On top of a robot's gripper is a flat aluminium plate that carries packing sheets of up to 5 kg. It needs soft supports that keep the sheets from sliding and scratching. There are three to a robot, 1,500 a year.

The plate measures 236 mm from back to front and 392 mm across. From its middle, the supports are centred 2 mm forward, at 140 mm to one side and at 60 and 160 mm to the other. Four screws lie in recesses of 11 mm, at 6 and 54 mm forward and 24 mm to either side. They must stay free for a key. The supports may not overhang the plate. Expect oil mist and dust, and sheets dropped on by hand.

Sheets need long supports more than many of them, so each pad is a strip running from back to front: 200 mm long and 60 wide. That leaves 16 mm or more of plate at either end and 6 mm beside the outermost strip. The strip centred at 60 mm begins 30 mm from the middle, and the screw recesses end at 29.5, so a key still reaches them.

The weight is no issue: 5 kg over three strips is less than 2 kPa. I make them 10 mm thick to cushion a dropped sheet and to keep it off the metal if it sags between strips.

Nitrile rubber stands the oil mist and grips card and plastic. The strips are cut from sheet on a steel-rule die, with corners of 4 mm radius so they don't start to peel there, and glued down. They have no holes, so no screw head can mark the packing.

The part in OpenSCAD (millimetres):

```openscad
// Tray pad.

$fn = 96;

PAD = [200, 60];
PAD_RADIUS = 4;
PAD_HEIGHT = 10;

linear_extrude(PAD_HEIGHT)
    offset(r = PAD_RADIUS)
        square([PAD.x - 2 * PAD_RADIUS, PAD.y - 2 * PAD_RADIUS], center = true);
```
